A pool robot's roller half is driven at its outer end, and this part passes the drive from track to roller. Take the end face of the roller's PVC tube as x = 0, outward positive. The tube is 63 mm outside, bored to 57.6 mm for 17 mm, with one slot 8 mm wide and 12 mm deep from the end. A foam ring on the tube ends at x = 0 and must be held there. The track, 18 mm wide with T10 teeth, runs from x = 4 to 22; round the pulley the edges of its lugs reach 4.4 mm outside its pitch line, and must run at 41 mm radius. The roller turns on a 12 mm axle, which passes right through this part. A plain bush, 16 mm outside and 7 mm long, with a flange 20 mm across and 1.2 mm thick at its outer end, enters from outside; a fixed fork stands at x = 25. Peak torque is 5.2 N m, and the track pulls with up to 141 N in each of its two runs. The tube must flood and drain. 40,000 are needed yearly.

The pitch radius follows from the lugs: 41 − 4.4 = 36.6 mm, and 2π × 36.6 / 10 gives 23 teeth.

I mould it in acetal, which wears well against the track in sandy water. It is one piece: spigot, flange and toothed rim in a row. The flange, at 39.5 mm radius, holds the foam ring on one side and guides the track on the other, and stays 1.5 mm off the floor.

The spigot reaches 16 mm into the tube. One key takes the torque. It bears on the slot over about 8 × 2.1 mm, so the pressure is 5,200 / 29.9 / 17 = 10 MPa, which PVC stands too.

The bush sits in the outermost 7 mm, close to the track's pull, and sees at most about 2 × 141 / (12 × 7) = 3.4 MPa. Six thin spokes join hub and rim in place of a thick body. Six 8 mm holes through the flange let water in and out.

CAD program (CadQuery, mm):

```python
"""Roller pulley. Z is the roller's axis and runs outward; the tube's end face, x = 0 in the brief, lies at z = 186."""

import math
import cadquery as cq

WALL = 2.5
RIB = 1.5
DRAFT = 1
FINE = 0.7  # draft on ribs, in bores and on faces that fit
TUBE_X = (21.5, 186)
KEY_W, KEY_L = 8, 12
SPIGOT_L, TUBE_SEAT = 16, 57.6  # the ends of the pipe are bored to take the spigots
FLANGE_R, FLANGE_X = 39.5, 189.5
PULLEY_X = 209
BUSH_D = 16
BUSH_L = 7
PITCH = 10
ROLLER_TEETH = 23
TRACK_ROOT = 0.9
TOOTH_H = 2.5
GROOVE_W = (6.6, 4.4)
ROLLER_PITCH_R = ROLLER_TEETH * PITCH / math.tau


def drafted(r, high, draft=FINE):
    """The radius left after a round of radius r has narrowed by its draft."""
    return r - high * math.tan(math.radians(draft))


end = TUBE_X[1]
rim_h = PULLEY_X - FLANGE_X
rim_r = ROLLER_PITCH_R - TRACK_ROOT
deep = TOOTH_H + 0.2
rim_bore_r = rim_r - deep - 1.6
hub_r = (BUSH_D + 5.4) / 2
bush_r = (BUSH_D + 0.15) / 2
spigot_r = (TUBE_SEAT - 0.3) / 2
spigot_bore_r = TUBE_SEAT / 2 - WALL

# flange, spigot, rim and hub in one section
profile = [
    (drafted(bush_r, PULLEY_X - BUSH_L - end, DRAFT), end),
    (drafted(spigot_bore_r, SPIGOT_L), end),
    (spigot_bore_r, end - SPIGOT_L),
    (drafted(spigot_r, SPIGOT_L), end - SPIGOT_L),
    (spigot_r, end),
    (FLANGE_R, end),
    (drafted(FLANGE_R, FLANGE_X - end, DRAFT), FLANGE_X),
    (rim_r, FLANGE_X),
    (drafted(rim_r, rim_h), PULLEY_X),
    (rim_bore_r, PULLEY_X),
    (drafted(rim_bore_r, rim_h), FLANGE_X),
    (hub_r, FLANGE_X),
    (drafted(hub_r, rim_h), PULLEY_X),
    (bush_r + 0.5, PULLEY_X),
    (bush_r, PULLEY_X - 0.5),
    (bush_r, PULLEY_X - BUSH_L),
]
pulley = cq.Workplane("XZ").polyline(profile).close().revolve(360, (0, 0, 0), (0, 1, 0))


def groove_outline(grow):
    """The section of a T10 groove, with every side moved out by grow."""
    slope = (GROOVE_W[0] - GROOVE_W[1]) / 2 / (deep + 0.3)
    shift = grow * math.hypot(1, slope)
    root = GROOVE_W[1] / 2 - slope * grow + shift
    mouth = GROOVE_W[0] / 2 + slope * grow + shift
    return [(-deep - grow, -root), (0.3 + grow, -mouth), (0.3 + grow, mouth), (-deep - grow, root)]


# T10 grooves, which widen towards the open end
groove = (
    cq.Workplane("XY")
    .polyline(groove_outline(0)).close()
    .workplane(offset=rim_h)
    .polyline(groove_outline(rim_h * math.tan(math.radians(FINE)))).close()
    .loft(ruled=True)
    .val()
)
grooves = (
    cq.Workplane("XY", origin=(0, 0, FLANGE_X))
    .polarArray(rim_r, 0, 360, ROLLER_TEETH)
    .eachpoint(lambda loc: groove.moved(loc), True)
)
pulley = pulley.cut(grooves)

# the key on the spigot
key = (
    cq.Workplane(cq.Plane((TUBE_SEAT / 2 + 0.6, 0, end), (1, 0, 0), (0, 0, -1)))
    .rect(3, KEY_W - 0.3)
    .extrude(KEY_L - KEY_W / 2, taper=FINE)
)
pulley = pulley.union(key)

# radial ribs that stand on the flange
r0, r1 = BUSH_D / 2 + 1, ROLLER_PITCH_R - 4.6
spokes = (
    cq.Workplane("XY", origin=(0, 0, FLANGE_X))
    .polarArray((r0 + r1) / 2, 30, 360, 6)
    .rect(r1 - r0, RIB + 0.3)
    .extrude(rim_h - 3, taper=FINE)
)
pulley = pulley.union(spokes)

# the tube floods and drains here
drains = (
    cq.Workplane("XY", origin=(0, 0, end))
    .polarArray(18, 0, 360, 6)
    .circle(8 / 2)
    .extrude(FLANGE_X - end)
)
pulley = pulley.cut(drains)

result = pulley
```
